This is the left foot of an experimental powered leg, used indoors; two a year. It should fill a shoe up to 280 mm long inside.

Heights are from the sole, below the ankle axis. A pyramid adapter sits at 38 mm on a metal seat: flange 52 x 6 mm, sleeve 24 mm down to 16 mm. There a 44 x 4 mm washer and an M10 bolt head close it from below.

A 50 mm square coupling and lever stand above from 45 mm up. They tilt 7 degrees any way about a point at 26.6 mm. Its four set screws face front, back and sides, 19 mm out at 51 mm height, sloping down 11 degrees outward. They must be reachable with a key.

Two M6 screws, 75 mm ahead and 16 mm either side, fix the foot to a stand from above; their washers sit at 20 mm. Worst load: 1,180 N up, 124 mm ahead of the ankle.

The outline has to be foot-shaped and the inside has to take metal fittings and keys, so I print it in ABS, nearly solid. It stands on its flat sole, which lays the layers along the bending stress.

It is about 260 mm long. Just ahead of the metal seat the load bends it with 1,180 x (124 - 26) mm = 116 N m. The floor there is about 75 mm wide on average and 38 mm deep, which gives 6 MPa even without the pocket's side walls.

The pocket is 55 mm square at its floor and 62 mm at the rim, so the coupling can tilt its 7 degrees. Four 10 mm ways follow the set screws' axes. The front one would run on into the instep, so it opens into a trough.

The ways fit the screws only while the coupling stands upright. Tilted 7 degrees fore or aft, the key's line is 61 x sin 7 = 7 mm off where the back way leaves the heel, and a 4 mm key has under 3 mm of room there. Beyond 2 to 3 degrees a straight key no longer reaches the front and back screws. Taller ways would cure that at the heel but not in front: there the key's line can slope down 11 + 7 = 18 degrees and leaves through the sole 170 mm ahead of the ankle, so its slot would split the forefoot. I keep the round ways for setting the tilt, and the tightening is done with the foot off, where a straight key reaches all four screws at any tilt. Set the tilt with a ball-ended key, mark where the toes point, take the foot off at its M10 bolt, and tighten all four screws with a straight key to the coupling maker's torque before the leg bears anyone.

Below, a 45 mm recess, 16 mm deep, takes washer and bolt head clear of the ground. The stand screws get 13 mm wells from above.

The part in FreeCAD (millimetres):

```python
"""Foot."""

import math
import FreeCAD as App
import Part
from FreeCAD import Vector

X = Vector(1, 0, 0)
Y = Vector(0, 1, 0)
Z = Vector(0, 0, 1)
SIDES = (-1, 1)
FLIP = App.Rotation(X, 180)
ANKLE_H = 105  # sole to ankle
ADAPTER_W = 50
ADAPTER_R = 7
ADAPTER_GAP = 24
DOME_TOP = 10.5
PYRAMID_W = 13
PYRAMID_LEAN = 11
SET_Z, SET_L = 15, 12
LEVER_TOP = -31
LEVER_T = 12
FOOT_ROWS = [(-2, -184, 50, 43, 25, 8), (8, -196, 59, 49, 32, 9), (16, -183, 62, 49, 35, 9), (24, -148, 63, 46, 36, 8), (32, -119, 63, 42, 37, 6),
             (41, -96, 61, 39, 38, 4), (51, -77, 58, 37, 38, 2), (62, -60, 54, 36, 37, 0), (72, -49, 50, 35, 36, 0)]
FOOT_FACE = ANKLE_H + LEVER_TOP - LEVER_T - ADAPTER_GAP
POCKET_FLOOR_W, POCKET_RIM_W, KEY_WAY_D, KEY_TROUGH = 55, 62, 10, 70  # the pocket flares for 7 degrees of alignment, and a long key reaches each set screw of an upright coupling; a tilted one is tightened with the foot off
FOOT_SEAT_D = 52
FOOT_SEAT_T = 6
FOOT_SLEEVE_D = 24
FOOT_WASHER_D = 44
FOOT_SINK = 16
HOLD_DOWNS, HOLD_DOWN_Z = [(-75, s * 16) for s in SIDES], 20  # two M6 fix it to the stand from above


def hole(shape, at, along, d, depth, lead=0.0):
    """A hole from at. lead: the chamfer at its mouth."""
    shape = shape.cut(Part.makeCylinder(d / 2, depth, at, along))
    if lead:
        shape = shape.cut(Part.makeCone(d / 2 + lead, d / 2, lead, at, along))
    return shape


def rounded(length, width, radius, z=0.0):
    x, y = length / 2 - radius, width / 2 - radius
    arcs = [Part.makeCircle(radius, Vector(cx, cy, z), Z, a, a + 90)
            for cx, cy, a in ((x, y, 0), (-x, y, 90), (-x, -y, 180), (x, -y, 270))]
    edges = []
    for i, arc in enumerate(arcs):
        following = arcs[(i + 1) % 4]
        edges += [arc, Part.makeLine(arc.valueAt(arc.LastParameter), following.valueAt(following.FirstParameter))]
    return Part.Wire(edges)


def footprint(z, toe, heel, ball, back, shift):
    """The foot's outline at one height: a full oval that widens from heel to ball, with the big toe toward +y."""
    points = []
    for t in (math.radians(a) for a in range(-180, 180, 20)):
        u, v = (math.copysign(abs(c) ** 0.8, c) for c in (math.cos(t), math.sin(t)))
        fore = (1 - u) / 2
        points.append(Vector(heel + (toe - heel) * fore, v * (back + (ball - back) * fore) + shift * fore ** 3, z))
    curve = Part.BSplineCurve()
    curve.interpolate(Points=points, PeriodicFlag=True)
    return Part.Wire([curve.toShape()])


SET_TIP = PYRAMID_W / 2 + (SET_Z - DOME_TOP) * math.tan(math.radians(PYRAMID_LEAN))
SET_SCREWS = [App.Placement(Vector(), App.Rotation(Z, a))
              * App.Placement(Vector(SET_TIP, 0, ADAPTER_GAP - SET_Z), App.Rotation(Y, 90 - PYRAMID_LEAN))
              * App.Placement(Vector(0, 0, SET_L), App.Rotation()) for a in range(0, 360, 90)]

foot = Part.makeLoft([footprint(*row) for row in FOOT_ROWS], True, False, False, 8)
foot = foot.cut(Part.makeBox(400, 200, 20, Vector(-300, -100, -20)))  # the flat sole
foot = foot.cut(Part.makeLoft([rounded(w, w, ADAPTER_R + (w - ADAPTER_W) / 2, z)
                               for w, z in ((POCKET_FLOOR_W, FOOT_FACE), (POCKET_RIM_W, FOOT_ROWS[-1][0]))], True, True))
foot = hole(foot, Vector(0, 0, FOOT_FACE), Vector(0, 0, -1), FOOT_SEAT_D + 0.4, FOOT_SEAT_T, lead=0.5)
foot = hole(foot, Vector(0, 0, 0), Z, FOOT_SLEEVE_D + 0.4, FOOT_FACE)
foot = hole(foot, Vector(0, 0, 0), Z, FOOT_WASHER_D + 1, FOOT_SINK)
screws = [App.Placement(Vector(0, 0, FOOT_FACE + ADAPTER_GAP), FLIP) * screw for screw in SET_SCREWS]
for place in screws:
    foot = hole(foot, place.Base, place.Rotation.multVec(Z), KEY_WAY_D, -FOOT_ROWS[1][1])
trough = Part.makeBox(2 * KEY_WAY_D, KEY_WAY_D, -FOOT_ROWS[1][1], Vector(0, -KEY_WAY_D / 2, KEY_TROUGH))
foot = foot.cut(trough.transformed(screws[2].toMatrix()))  # the front one runs out in a trough along the instep
for x, y in HOLD_DOWNS:
    foot = hole(foot, Vector(x, y, 0), Z, 6.6, HOLD_DOWN_Z)
    foot = hole(foot, Vector(x, y, HOLD_DOWN_Z), Z, 13, ANKLE_H)
skin = max(foot.Faces, key=lambda f: f.Area)
outline = skin.OuterWire
foot = foot.makeFillet(1.2, [e for mouth in skin.Wires if not mouth.isSame(outline) for e in mouth.Edges])

result = foot
Part.show(result)
```
